Please design the floor of a welding cart's cabinet, 300 a year. Datum is the cabinet's middle, x across, y along.

- Below: a welded frame, 680 × 1,180 outside with R55 corners, and two bearers running out under the gas cylinder.
- Above: the cabinet body, held by M8 bolts at x ±320, y −500, 0 and 500, with nuts underneath.
- The cylinder, 219 across and 63 kg, stands outside at (−470, 300).
- M5 screws from above hold: welder (165 ±110, −220 ±312), cooler (−110 ±90, −300 ±232), power supply (230 ±40, 335 ±132), logic supply (100 ±20, 335 ±132), buffer (−70 ±20, 290 ±92), standby supply (−180 ±20, 290 ±92), control shelf (170 ±100, 335 ±200).

The cooler's case covers x −225 to 5, y −520 to −80, and may leak. The underside is out of reach once the cart is built.

Everything is screwed down from above, so the plate itself must hold the threads. I take 6 mm S235, which gives an M5 thread 1.2 diameters, and cut it by laser, with 28 holes tapped afterwards.

The outline follows the frame. A round-ended tongue 260 wide carries the cylinder and leaves 20 mm round it; its roots have R20. The cylinder stands 130 mm outside the frame: 63 × 9.81 × 0.13 = 80 N m. On a section of 260 × 6 that is 51 MPa, even if the bearers did nothing.

Six 9 mm holes take the body's bolts. Four 12 mm drains lie beside the cooler and beyond its end, so that leaked coolant can run out of the cabinet; there is none on the welder's side. The program draws all edges sharp: after cutting and tapping they must be broken by 0.3 mm, for the hands that fit the units.

CAD program (FreeCAD, mm):

```python
"""Floor plate."""

import FreeCAD as App
import Part
from FreeCAD import Vector

CLEAR = {3: 3.4, 4: 4.5, 5: 5.5, 6: 6.6, 8: 9, 10: 11, 12: 13, 16: 17}  # clearance holes
CART_WIDTH, CART_LENGTH, CART_CORNER, INSET = 700, 1200, 65, 10
DECK_WIDTH, DECK_LENGTH, DECK_CORNER = CART_WIDTH - 2 * INSET, CART_LENGTH - 2 * INSET, CART_CORNER - INSET
FLOOR_PLATE = 6
BODY_BOLTS = [(x, y) for x in (-320, 320) for y in (-500, 0, 500)]
CYLINDER_AT = (-470, 300)
SHELF = 260
WELDER_AT, WELDER = (165, -220), (270, 600, 440)
COOLER_AT, COOLER = (-110, -300), (230, 440, 300)
DRAIN, DRAINS = 12, [(-270, -340), (-270, -130), (-110, -20), (-10, -20)]
SHELF_AT = (170, 335)
CONTROL_SHELF = (250, 360, 130)
SUPPLY_AT, SUPPLY, LOGIC_AT, LOGIC_SUPPLY = (230, 335), (130, 240, 86), (100, 335), (90, 240, 50)
BUFFER_AT, BUFFER, STANDBY_AT, STANDBY_SUPPLY = (-70, 290), (90, 160, 120), (-180, 290), (90, 160, 40)
FLOOR_UNITS = {"Welder": (WELDER, WELDER_AT), "Cooler": (COOLER, COOLER_AT), "Power supply": (SUPPLY, SUPPLY_AT), "Logic supply": (LOGIC_SUPPLY, LOGIC_AT),
               "Battery buffer": (BUFFER, BUFFER_AT), "Standby supply": (STANDBY_SUPPLY, STANDBY_AT)}
FOOT_LIP = 24


def holes(points, diameter, depth):
    """Cylinders to cut at each point, up from z = 0."""
    return [Part.makeCylinder(diameter / 2, depth, Vector(x, y, 0)) for x, y in points]


def corners(width, length, at=(0, 0)):
    return [(at[0] + x * width / 2, at[1] + y * length / 2) for y in (-1, 1) for x in (-1, 1)]


def foot_holes(size, at=(0, 0)):
    """Screw holes in the lips at both ends of a case."""
    return corners(size[0] - 50, size[1] + FOOT_LIP, at)


def floor_threads():
    """M5 holes for what stands in the cabinet."""
    return [p for size, at in FLOOR_UNITS.values() for p in foot_holes(size, at)] + shelf_feet(SHELF_AT)


def shelf_feet(at=(0, 0)):
    return corners(CONTROL_SHELF[0] - 50, CONTROL_SHELF[1] + 40, at)


plate = Part.makeBox(DECK_WIDTH, DECK_LENGTH, FLOOR_PLATE, Vector(-DECK_WIDTH / 2, -DECK_LENGTH / 2, 0))
plate = plate.makeFillet(DECK_CORNER, [e for e in plate.Edges if abs(e.Length - FLOOR_PLATE) < 0.01])

# the cylinder's shelf
shelf = Part.makeBox(200, SHELF, FLOOR_PLATE, Vector(CYLINDER_AT[0], CYLINDER_AT[1] - SHELF / 2, 0))
shelf_end = Part.makeCylinder(SHELF / 2, FLOOR_PLATE, Vector(CYLINDER_AT[0], CYLINDER_AT[1], 0))
plate = plate.multiFuse([shelf, shelf_end]).removeSplitter()
plate = plate.makeFillet(20, [e for e in plate.Edges
                              if abs(e.CenterOfMass.x + DECK_WIDTH / 2) < 0.01
                              and abs(abs(e.CenterOfMass.y - CYLINDER_AT[1]) - SHELF / 2) < 0.01])

plate = plate.cut(holes(BODY_BOLTS, CLEAR[8], FLOOR_PLATE)
                  + holes(floor_threads(), 5, FLOOR_PLATE)
                  + holes(DRAINS, DRAIN, FLOOR_PLATE))

result = plate
Part.show(result)
```
